Four uprights, one at each corner, carry a robot's lamp tower between a base plate and a roof 1,034 mm above it; both have a 9 mm hole on the upright's axis. Rails 30 mm square, each with an M8 thread in its end, meet two neighbouring inner faces: at 354, 687 and 989 mm above the plate on one, at 384, 717 and 1,019 on the other. They are fitted after the uprights stand. Lamp trays are fixed with M6 to an outer face at 117, 517 and 917 mm. A push on the tower pulls an upright's foot with about 155 N. That makes 200 a year.

Nine fixings on three faces of every post would mean many brackets or threads. Slotted 30 × 30 profile takes them all: the trays' M6 nuts slide to their heights, and the rails match its width. I saw it to 1,034 mm.

Each rail wears an M8 button screw in its end. The 14 mm head drops down the post's slot from above, and a key tightens it through a 7 mm hole drilled across the post at that height. That makes six holes and no brackets.

Both ends are tapped M8, 22 mm deep, in the profile's core. One screw there is ample for 155 N.

The top rail on one face costs something. Its key hole lies 15 mm below the end and crosses the roof screw's thread. About 11 mm of whole thread remains above it, which is enough, but that rail must be tightened before the roof goes on.

CAD program (CadQuery, mm):

```python
"""Tower post."""

import cadquery as cq

SKIN_T = 1.52
DECK_T = 1.9
CORE = {3: 2.5, 4: 3.3, 5: 4.2, 6: 5, 8: 6.8}  # tap drills
BASE_TOP = 383
PROFILE = 30  # slotted profile 30 x 30, slot 8
PROFILE_SLOT, PROFILE_LIP, PROFILE_CAVITY, PROFILE_DEEP = 8.2, 2.2, 16.5, 9.2
ROOF_Z = 1417
NICHE_LOW = 785
LOWER_DECK_Z, UPPER_DECK_Z = NICHE_LOW - SKIN_T - DECK_T, 1115
CROSS_RAIL_ZS = [z - PROFILE / 2 for z in (LOWER_DECK_Z, UPPER_DECK_Z, ROOF_Z)]
SIDE_RAIL_ZS = [z - PROFILE for z in CROSS_RAIL_ZS]


def profile_points():
    """The slotted profile's outline, once round."""
    half, slot, cavity = PROFILE / 2, PROFILE_SLOT / 2, PROFILE_CAVITY / 2
    side = [(half, -half + 1), (half, -slot), (half - PROFILE_LIP, -slot), (half - PROFILE_LIP, -cavity), (half - 4.7, -cavity), (half - PROFILE_DEEP, -cavity + PROFILE_DEEP - 4.7)]
    side += [(u, -v) for u, v in reversed(side)]
    return [(u * c - v * s, u * s + v * c) for c, s in ((1, 0), (0, 1), (-1, 0), (0, -1)) for u, v in side]


PROFILE_THREAD = 22


def profile(length):
    return (
        cq.Workplane("XY")
        .polyline(profile_points())
        .close()
        .moveTo(0, 0)
        .circle(CORE[8] / 2)
        .extrude(length)
        .faces(">Z")
        .workplane(origin=(0, 0, 0))
        .hole(8, PROFILE_THREAD)  # M8
        .faces("<Z")
        .workplane(origin=(0, 0, 0))
        .hole(8, PROFILE_THREAD)
    )


POST_KEY_D = 7


def key_holes(plane, zs):
    return (
        cq.Workplane(plane)
        .pushPoints([(0, z - BASE_TOP) for z in zs])
        .circle(POST_KEY_D / 2)
        .extrude(PROFILE / 2, both=True)
    )


# the key reaches the rails' screws through these
post = (
    profile(ROOF_Z - BASE_TOP)
    .cut(key_holes("YZ", CROSS_RAIL_ZS))
    .cut(key_holes("XZ", SIDE_RAIL_ZS))
)

result = post
```
